- Passes a motor's torque to a door shaft, through a ring that slips if someone forces the door.
- Heights from the deck; upright axis. The shaft is 7.95 mm thick and ends at 33 mm.
- The tolerance ring sits on the shaft from 33.5 to 43.5 mm. It needs a 9.5 mm bore and slips at 2.5 N m.
- Below, a floating brass coupling disc, 14 mm across, ends at 29.4 mm. Its top has a slot 4 mm wide and 6 mm deep, front to back.
- Motor and shaft may be 1 mm out of line.
- At assembly the door module slides in from the front, so this part enters the slot sideways, unseen.
- A bracket's plate stands 12 mm beside the axis, from 34.7 mm up. Its bush round the shaft begins at 52.2 mm.
- 12,000 a year.

I turn the dog from 14 mm stainless bar, as wide as the disc it meets, from 24 to 44 mm. The bore is reamed to 9.5 mm from the top and leaves a wall of 2.25 mm round the ring. It is 12 mm deep, 1 mm deeper than the shaft reaches.

Across the lower end a 6 mm high tang is milled, 3.95 mm wide for the 4 mm slot. It stays 0.6 mm off the slot's floor, and the shoulder above stays 0.6 mm off the disc. So nothing binds endways, and the tang can slide along the slot when the axes are out of line.

Its sides are parallel over 11 mm only. Beyond that they taper at 40 degrees, to lead the tang into the slot as the door slides in. The tang's end is 1.5 mm wide, so with the disc centred on the motor it enters up to 1.25 mm off line, and the axes may be 1 mm off. A taper of 30 degrees would leave the end 2.33 mm wide and take only 0.83 mm. On the parallel 11 mm and 5.4 mm of engaged height, 2.5 N m presses with at most 2,500 / (2 x 5.4 x 5.5² / 3) = 23 MPa, which the brass bears.

The part in FreeCAD (millimetres):

```python
"""Drive dog. Its tang stands in the coupling disc's slot. It grips the shaft through a tolerance ring, which slips before a forced open door strips the gears."""

import math
import FreeCAD as App
import Part
from FreeCAD import Vector

HUB_D = 14
TANG = 4
TANG_H = 6
TANG_PLAY = 0.05
TANG_FLAT = 11
TANG_LEAD = 40  # leads the tang in with the axes 1 out of line
DOG_Z = (24, 44)
DOG_BORE = 9.5
DOG_DEPTH = 12
DOWN = Vector(0, 0, -1)


def tan(degrees):
    return math.tan(math.radians(degrees))


def bore(shape, point, way, d, depth):
    return shape.cut(Part.makeCylinder(d / 2, depth, point, way))


def symmetric(corners):
    """A closed outline from its right half."""
    return [*corners, *[(-x, y) for x, y in reversed(corners)]]


def dog_tang():
    half, tip = (TANG - TANG_PLAY) / 2, HUB_D / 2 + 0.5
    narrow = half - (tip - TANG_FLAT / 2) * tan(TANG_LEAD)
    return symmetric([(narrow, -tip), (half, -TANG_FLAT / 2), (half, TANG_FLAT / 2), (narrow, tip)])


low, high = DOG_Z
dog = Part.makeCylinder(HUB_D / 2, high - low, Vector(0, 0, low))
dog = dog.makeChamfer(0.5, [e for e in dog.Edges if isinstance(e.Curve, Part.Circle)])

points = [Vector(x, y, low) for x, y in dog_tang()]
tang = Part.Face(Part.makePolygon(points + points[:1])).extrude(Vector(0, 0, TANG_H))
around = Part.makeCylinder(HUB_D, TANG_H, Vector(0, 0, low)).cut(tang)
dog = dog.cut(around)

dog = bore(dog, Vector(0, 0, high), DOWN, DOG_BORE - 0.2, DOG_DEPTH)
dog = bore(dog, Vector(0, 0, high), DOWN, DOG_BORE, DOG_DEPTH - 0.6)

result = dog.removeSplitter()
Part.show(result)
```
